Two battery packs ride side by side on top of a spraying drone, and this part carries them. Sizes are from its centre, x along the packs.

- Packs: each 212 × 82 × 66 mm and 1.95 kg, with 4 mm between them.
- They lie on a 4 mm rubber pad. Rubber pads 3 mm thick and 14 mm high cushion their ends.
- Support: four 7 mm posts with M3 threads at x ±95.3, y ±55.
- Two 20 mm straps pass round packs and tray at x ±52.
- The packs' leads leave one end, the lowest centred 18 mm above the pack's underside. Nothing may press on them.
- Load: 133 N downward at full thrust with the tank empty, and 38 N endwise if the craft tips over.
- Outdoors, with spray and rain. 150 a year.

Straps hold the packs down but let them creep lengthwise, so the tray is a flat sheet with a lip bent up at each end. The lips stand 219 mm apart inside: 212 for the pack, 6 for the two end pads and 1 mm of play. They are 16 mm high, which backs all but the top 1 mm of the pads and stays below the leads, whose lowest centre lies 23.5 mm above the tray's underside.

I choose 1.5 mm 5052 because it bends to an inner radius of 1.5 mm without cracking, where 6061-T6 is likely to split. Laser cutting and two bends need no tool of their own at 150 a year.

The width is 168 mm, exactly two packs and their gap, so the straps pull straight down at the sides. Six windows of 42 × 54 mm take out about 53 g and leave solid strips to the four screw holes. The lips' upper corners are rounded to 10 mm for hands and straps.

The model, in CadQuery:

```python
"""Battery tray."""

import math
import cadquery as cq

CLEAR = {2: 2.4, 3: 3.4, 4: 4.5}
INNER_POST_R = 110
INNER_POSTS = (30, 150, 210, 330)
PACK_L = 212
PACK_W = 82
PACK_GAP = 4
TRAY_L = PACK_L + 7
TRAY_W = 2 * PACK_W + PACK_GAP
TRAY_T = 1.5
TRAY_BEND_R = 1.5
TRAY_LIP = 16
TRAY_CORNER = 10


def polar(r, angle):
    return r * math.cos(math.radians(angle)), r * math.sin(math.radians(angle))


TRAY_POSTS = [polar(INNER_POST_R, a) for a in INNER_POSTS]

outer, back = TRAY_L / 2 + TRAY_T, TRAY_BEND_R + TRAY_T

channel = (
    cq.Workplane("XY", origin=(0, 0, TRAY_T))
    .box(TRAY_L, TRAY_W, TRAY_LIP, centered=(True, True, False))
    .edges("|Y and <Z")
    .fillet(TRAY_BEND_R)
)
post_holes = cq.Workplane("XY").pushPoints(TRAY_POSTS).circle(CLEAR[3] / 2).extrude(TRAY_T)
windows = (
    cq.Workplane("XY")
    .rarray(56, PACK_W, 3, 2)
    .rect(42, 54)
    .extrude(TRAY_T)
    .edges("|Z")
    .fillet(8)
)

tray = (
    cq.Workplane("XY")
    .box(2 * outer, TRAY_W, TRAY_LIP, centered=(True, True, False))
    .edges("|Y and <Z")
    .fillet(back)
    .cut(channel)
    .edges("|X and >Z")
    .fillet(TRAY_CORNER)
    .cut(post_holes)
    .cut(windows)
)

result = tray
```
